Four of these carry a hot steam vessel on a cool sheet-metal base. Heights are from the base's upper face, radii from the vessel's axis.

- Vessel: stainless shell of 202.5 mm outer radius. Its lower edge is at 212 mm, and lagging covers it from 242 mm upward. The leg is welded to the shell between these heights.
- Base: 3 mm sheet with a 6.6 mm hole at 181.5 mm radius. An M6 screw is driven from below by one fitter, who can't hold a nut above.
- With its legs on, the vessel is lowered through a round hole of 219 mm radius.
- Vessel, water and load weigh 70 kg. Two opposite legs may carry it all, 343 N each.
- The vessel heats from 20 to 134 °C in every cycle, while the base stays near 40 °C.
- Damp surroundings. 6,000 a year.

Heat matters here as much as weight. The shell's radius grows by 202.5 × 17 × 10⁻⁶ × 114 = 0.39 mm in each cycle, and the base doesn't follow. So the leg is a flat strip, 40 × 4 mm, with its broad side to the shell. Over 212 mm it bends with 3 × 193,000 × 4 × 0.39 / 212² = 20 MPa. Set edge-on, it would see ten times that.

The strip also passes little heat: 15 W/mK × 160 mm² × 94 K / 0.212 m is about 1 W.

The foot points inward. Turned outward, its 38 mm would reach 240 mm radius and not pass the 219 mm hole. Even if the whole 343 N bore at the screw, 23 mm from the upright's middle, the bend would see 343 × 23 / 107 mm³ = 74 MPa.

The upright laps the shell by 30 mm for its welds and stops where the lagging starts. The 8 mm hole takes the pilot of an M6 weld nut, so nobody has to hold it. Laser cutting and one fold in 304 make the part.

CAD program (CadQuery, mm):

```python
"""Leg.

z = 0 is the base's upper face. x = 0 is the upright's outer face, 206.5 mm from the vessel's axis, and x points inward.
BASE_Z and LEG_TOP are heights above the floor.
"""

import cadquery as cq

BASE_Z = 100
BASE_T = 3
BASE_TOP = BASE_Z + BASE_T
LEG_W = 40
LEG_T = 4
LEG_TOP = 345
LEG_FOOT = 38
LEG_BOLT = 25
WELD_NUT_HOLE = 8

height = LEG_TOP - BASE_TOP

leg = (
    cq.Workplane("XZ")
    .polyline([
        (0, 0),
        (LEG_FOOT, 0),
        (LEG_FOOT, LEG_T),
        (LEG_T, LEG_T),
        (LEG_T, height),
        (0, height),
    ])
    .close()
    .extrude(LEG_W / 2, both=True)
)

# inside radius of one thickness at the bend
leg = leg.edges(cq.selectors.NearestToPointSelector((LEG_T, 0, LEG_T))).fillet(LEG_T)
leg = leg.edges("|Y and <X and <Z").fillet(2 * LEG_T)

leg = leg.faces("<Z").workplane(origin=(LEG_BOLT, 0, 0)).hole(WELD_NUT_HOLE)

result = leg
```
